The stator core of a 1 kW servo motor is a 45 mm stack of identical sheets, and this is the sheet; at 30,000 motors a year the press makes millions. The stack is shrunk into an aluminium bore of 120 mm and must stay gripped up to 140 °C. Inside it turns a ten-pole rotor of 70.5 mm, giving 0.62 mWb a pole and up to 250 Hz. Twelve coils, one to a tooth, each have 37 turns of wire that measures 1.08 mm over its enamel; a 2.3 mm winding needle works from the bore. Moulded insulators on each tooth's ends locate by tabs 5.8 mm wide, between 57.5 and 58.9 mm from the axis, and an M4 lock screw comes in through the housing to 57.5 mm from the axis.

One closed ring keeps the bore true, as it has no joints. It is stamped from 0.5 mm M400-50A, with bore and rim cut in one stroke so that they run true to each other, and 90 sheets are bonded by their varnish into a pack.

- Rim 120.2 mm: aluminium outgrows steel by 0.0014 mm a kelvin on this diameter, 0.17 mm at 140 °C, so 0.2 mm of grip just lasts.
- Bore 71.5 mm, 0.5 mm clear of the rotor.
- Teeth 11 mm wide: 0.62 mWb over 11 × 45 mm is about 1.25 T from the magnets. Behind the slots 6.3 mm of ring remains, which carries half the flux at 1.1 T.
- The slot mouth is 3.2 mm, and a lane of that width stays free down the slot for the needle. The room beside it takes the 34 mm² of wire on each side.
- A notch 6 mm wide behind each tooth takes the insulator's tab; the top one also takes the lock screw.

CAD program (FreeCAD, mm):

```python
"""Stator lamination. One closed ring, wound by needle from the bore. The notches take the winding fixture, the insulators' tabs and the lock screw."""

import FreeCAD as App
import Part
from FreeCAD import Vector
from math import cos, radians, sin, tan

SHEET = 0.5
STATOR_SEAT = 120
SLOTS = 12
STATOR_BORE = 71.5
STATOR_GRIP = 0.2  # shrunk in at 200 C; the housing gains 0.0014 a kelvin on the steel, so an H7 bore grips up to 140 C
TOOTH, TIP_BACK, SLOT_FLOOR, PUNCH_CORNER, NOTCH_WIDE, NOTCH_DEEP = 11, 37.5, 52, 0.4, 6, 2.5
SLOT_MOUTH = 3.2  # a lane of this width stays open down the whole slot, for a winding needle of 2.3


def polar(r, angle):
    return r * cos(radians(angle)), r * sin(radians(angle))


def corners_of(long, wide):
    return [(sx * long / 2, sy * wide / 2) for sx, sy in ((1, 1), (-1, 1), (-1, -1), (1, -1))]


def turned(points, angle):
    c, s = polar(1, angle)
    return [(x * c - y * s, x * s + y * c, *rest) for x, y, *rest in points]


def outline(points):
    """A face from corners (x, y, radius)."""
    spots = [Vector(x, y, 0) for x, y, radius in points]
    arcs = []
    for i, spot in enumerate(spots):
        radius = points[i][2]
        back = (spots[i - 1] - spot).normalize()
        ahead = (spots[(i + 1) % len(spots)] - spot).normalize()
        half = back.getAngle(ahead) / 2
        reach = radius / tan(half)
        middle = (back + ahead).normalize() * (radius / sin(half) - radius)
        arcs.append((spot + back * reach, spot + middle, spot + ahead * reach))
    edges = []
    for i, (start, middle, end) in enumerate(arcs):
        edges.append(Part.LineSegment(arcs[i - 1][2], start).toShape())
        edges.append(Part.Arc(start, middle, end).toShape())
    return Part.Face(Part.Wire(edges))


HALF_SLOT = 180 / SLOTS
STATOR_D = STATOR_SEAT + STATOR_GRIP


def slot_middle(y, short=0):
    """How far the middle of the slot lies from a tooth that stands along y, less a distance square to it."""
    return y * tan(radians(HALF_SLOT)) - short / cos(radians(HALF_SLOT))


def slot_corners():
    """The slot right of the upright tooth, open to the bore."""
    inside = STATOR_BORE / 2 - 3
    side = turned([(slot_middle(inside, SLOT_MOUTH / 2), inside, PUNCH_CORNER), (slot_middle(TIP_BACK, SLOT_MOUTH / 2), TIP_BACK, PUNCH_CORNER),
                   (TOOTH / 2, TIP_BACK, PUNCH_CORNER), (TOOTH / 2, SLOT_FLOOR, PUNCH_CORNER)], HALF_SLOT)
    apex = [(0, SLOT_FLOOR / cos(radians(HALF_SLOT)), PUNCH_CORNER)]
    return turned(side + apex + [(-x, y, r) for x, y, r in reversed(side)], -HALF_SLOT)


NOTCH_CORNERS = [(x, y + (STATOR_SEAT - NOTCH_DEEP + 1) / 2, PUNCH_CORNER) for x, y in corners_of(NOTCH_WIDE, NOTCH_DEEP + 1)]

AXIS = Vector(0, 0, 1)
disc = Part.makeCylinder(STATOR_D / 2, SHEET)
# turned so that the seam of the bore falls in a slot mouth
bore = Part.makeCylinder(STATOR_BORE / 2, SHEET).rotated(Vector(), AXIS, HALF_SLOT)
slot = outline(slot_corners()).extrude(AXIS * SHEET)
notch = outline(NOTCH_CORNERS).extrude(AXIS * SHEET)
punches = [punch.rotated(Vector(), AXIS, i * 360 / SLOTS) for i in range(SLOTS) for punch in (slot, notch)]
lamination = disc.cut([bore] + punches)

result = lamination
Part.show(result)
```
